- Job: the fixed pin on top of a jib crane's mast, on which the boom turns.
- Heights count from the top face of the mast's top plate.
- Top plate: mild steel, 15 mm thick, with a 36 mm hole. The pin stays in it for good.
- Taper bearing cone: 30 mm bore, 17 wide, seated from 16 to 33 mm up. It slides on from above.
- Shaft seal for a 42 mm shaft, from 5 to 12 mm up; it comes down with the bearing.
- Boom housing: 32 mm bore above the bearing.
- Collar: 30 mm bore, from 87.7 to 116.7 mm up. A 10 mm cross pin locks it, centred 99.7 mm up and 15 mm off the axis.
- A 12 mm air hose runs up the axis.
- Load: 9.6 kN sideways about 25 mm up, from any direction, and 3.8 kN down.
- Indoors, grinding dust. 800 a year.

The pin has to be fixed to a mild steel plate and carry a ground bearing seat, so I turn it from weldable S355 bar. A 35.8 mm spigot goes through the plate and stands 10 mm out below, where it can be welded well away from the seat.

The 42 mm shoulder is both the seal's running surface and the cone's rest. Its top 4 mm taper to 39 mm, to lead the seal's lip on. The seat is 29.985 mm up to 33 mm; above that the stem drops to 29.8 mm, so the cone slides down freely.

The bore is 14 mm for the hose. The cross pin can't pass through the middle, so it lies in a notch in the flank, which leaves 2.9 mm of wall to the bore.

Bending is highest at the weld under the plate, as the spigot has 0.2 mm of play in its hole: 9.6 kN × 40 mm over 4,400 mm³ is 87 MPa, about a quarter of the bar's yield. That leaves out what the shoulder takes by resting on the plate.

CAD program (FreeCAD, mm):

```python
"""Pivot pin."""

import FreeCAD as App
import Part
from FreeCAD import Vector

BASE_T = 20
MAST_L = 2418
TOP_T = 15
MAST_TOP = BASE_T + MAST_L + TOP_T
CHORD = 76.2
HEAD_GAP = 8
CHORD_UNDER = MAST_TOP + HEAD_GAP
PIVOT_D = 30
PIVOT_BEARING_W = 17
CONE_PLAY = 0.015
SHOULDER_D, SHOULDER_H = 42, 16
LEAD_D = 39
LEAD_L = 4
SPIGOT_HOLE, SPIGOT_L = 36, 25
PIVOT_BORE = 14  # clear way for the hoist's lead or hose, up to the site's collector or swivel
PLAY = 0.2  # of slip fits, taken off the shaft
FLANGE_T = 3
HOUSING_PROUD = 2
SHIM_T, LIFT_PLAY = 1, 0.5
COLLAR_H = 29
CROSS_HOLE, CROSS_UP, CROSS_X = 10.2, 12, -15  # the retaining pin lies half in the collar and half in the pivot pin's flank, clear of the bore
EDGE = 1  # chamfer of turned ends
HOUSING_Z = CHORD_UNDER - FLANGE_T
HOUSING_L = FLANGE_T + CHORD + HOUSING_PROUD
SEAT_TOP = SHOULDER_H + PIVOT_BEARING_W
COLLAR_Z = HOUSING_Z + HOUSING_L + SHIM_T + LIFT_PLAY
CROSS_Z = COLLAR_Z + CROSS_UP
PIVOT_H = COLLAR_Z + COLLAR_H - MAST_TOP

bore_r = PIVOT_BORE / 2
spigot_r = (SPIGOT_HOLE - PLAY) / 2
seat_r = (PIVOT_D - CONE_PLAY) / 2
shaft_r = (PIVOT_D - PLAY) / 2

# half section, as radius and height
section = [
    (bore_r + EDGE, -SPIGOT_L),
    (spigot_r - EDGE, -SPIGOT_L),
    (spigot_r, -SPIGOT_L + EDGE),
    (spigot_r, 0),
    (SHOULDER_D / 2, 0),
    (SHOULDER_D / 2, SHOULDER_H - LEAD_L),
    (LEAD_D / 2, SHOULDER_H),
    (seat_r, SHOULDER_H),
    (seat_r, SEAT_TOP),
    (shaft_r, SEAT_TOP),
    (shaft_r, PIVOT_H - EDGE),
    (shaft_r - EDGE, PIVOT_H),
    (bore_r + EDGE, PIVOT_H),
    (bore_r, PIVOT_H - EDGE),
    (bore_r, -SPIGOT_L + EDGE),
]
points = [Vector(r, 0, z) for r, z in section]
profile = Part.Face(Part.makePolygon(points + points[:1]))
pin = profile.revolve(Vector(0, 0, 0), Vector(0, 0, 1), 360)

cross_hole = Part.makeCylinder(
    CROSS_HOLE / 2, SHOULDER_D, Vector(CROSS_X, -SHOULDER_D / 2, CROSS_Z - MAST_TOP), Vector(0, 1, 0)
)
pin = pin.cut(cross_hole).removeSplitter()

result = pin
Part.show(result)
```
